- Holds the upper rear corner of a truck's 3 mm plastic cover, one on each side.
- Datum: axis of the cover's M5 screw, which points inward, square to the cover's flank.
- An upright steel bulkhead, 6 mm thick, has its front face 22 behind the axis. Its side edge ends 2.5 inside the cover's inner face.
- The flank leans 1° to the truck's length, so the lug's face must follow it, 0.3 behind the cover.
- The cover's top edge is 25 above the axis.
- No spanner reaches behind once the cover is on.
- Someone may lean on the corner with 300 N.
- Quantity: 600 a year, for indoor use.

The job is a short bracket between one screw and the bulkhead, so a flat tab will do: S235, 6 mm thick, 24 mm high, laser cut and welded on by its end.

A push of 300 N at the screw, 22 mm from the root, gives 6.6 N·m. Only 6 + 0.3 − 2.5 = 3.8 mm of the tab's thickness lies against the bulkhead, so the joint has 24 × 3.8² / 6 = 58 mm³, which makes 114 MPa.

The screw hole is tapped M5 through the full 6 mm, because no nut can be held behind it.

The tab runs 10 mm past the screw, and its free corners have an 8 mm radius. At the other end it is 21.8 mm long from the axis, not 22: turned by 1° to follow the cover, its inner corner then just meets the bulkhead.

CAD program (build123d, mm):

```python
"""Band lug. Takes the screw in the cover's upper rear corner.
The origin lies on the screw's axis, in the face under the cover; Z points outward, against the screw, and X to the bulkhead."""

import math
from build123d import *

HEIGHT = 1998
SKIN = 3  # wall of cover, skirt and side panels
BOND = 0.3
DRAFT = 1  # of the cover's flanks
BAND_SCREW_AT = (312, 1259)
BULKHEAD_X = 334
BULKHEAD_T = 6


def sin(degrees):
    return math.sin(math.radians(degrees))


def tan(degrees):
    return math.tan(math.radians(degrees))


def rounding(a, b, c, radius):
    """Start, middle and end of the arc that rounds the corner at b."""
    back, on = (a - b).normalized(), (c - b).normalized()
    half = back.get_angle(on) / 2
    return b + back * (radius / tan(half)), b + (back + on).normalized() * (radius / sin(half) - radius), b + on * (radius / tan(half))


def outline(corners):
    """A sketch through corners (u, v) or (u, v, radius)."""
    if sum(a[0] * b[1] - b[0] * a[1] for a, b in zip(corners, [*corners[1:], corners[0]])) < 0:
        corners = corners[::-1]
    points = [Vector(*c[:2]) for c in corners]
    turns = [rounding(points[k - 1], points[k], points[(k + 1) % len(points)], c[2]) if len(c) > 2 and c[2] else (points[k],) for k, c in enumerate(corners)]
    with BuildSketch() as sketch:
        with BuildLine():
            for turn, following in zip(turns, [*turns[1:], turns[0]]):
                if len(turn) == 3:
                    ThreePointArc(*turn)
                if (following[0] - turn[-1]).length > 1e-6:
                    Line(turn[-1], following[0])
        make_face()
    return sketch.sketch


def slab(corners, low, high, plane=Plane.XY, mode=Mode.ADD):
    extrude(plane.offset(low) * outline(corners), high - low, dir=plane.z_dir, mode=mode)


def boss(d, low, high, points=((0, 0),), plane=Plane.XY, mode=Mode.ADD):
    with Locations(*[plane.location * Pos(u, v, (low + high) / 2) for u, v in points]):
        Cylinder(d / 2, abs(high - low), mode=mode)


def holes(d, points=((0, 0),), plane=Plane.XY, low=-HEIGHT, high=HEIGHT):
    boss(d, low, high, points, plane, Mode.SUBTRACT)


reach = BULKHEAD_X - BAND_SCREW_AT[0] - (SKIN + BOND + BULKHEAD_T) * sin(DRAFT)  # its inner corner butts on the bulkhead
with BuildPart() as lug:
    slab([(-10, -12, 8), (reach, -12), (reach, 12), (-10, 12, 8)], -BULKHEAD_T, 0)
    holes(5)

result = lug.part
```
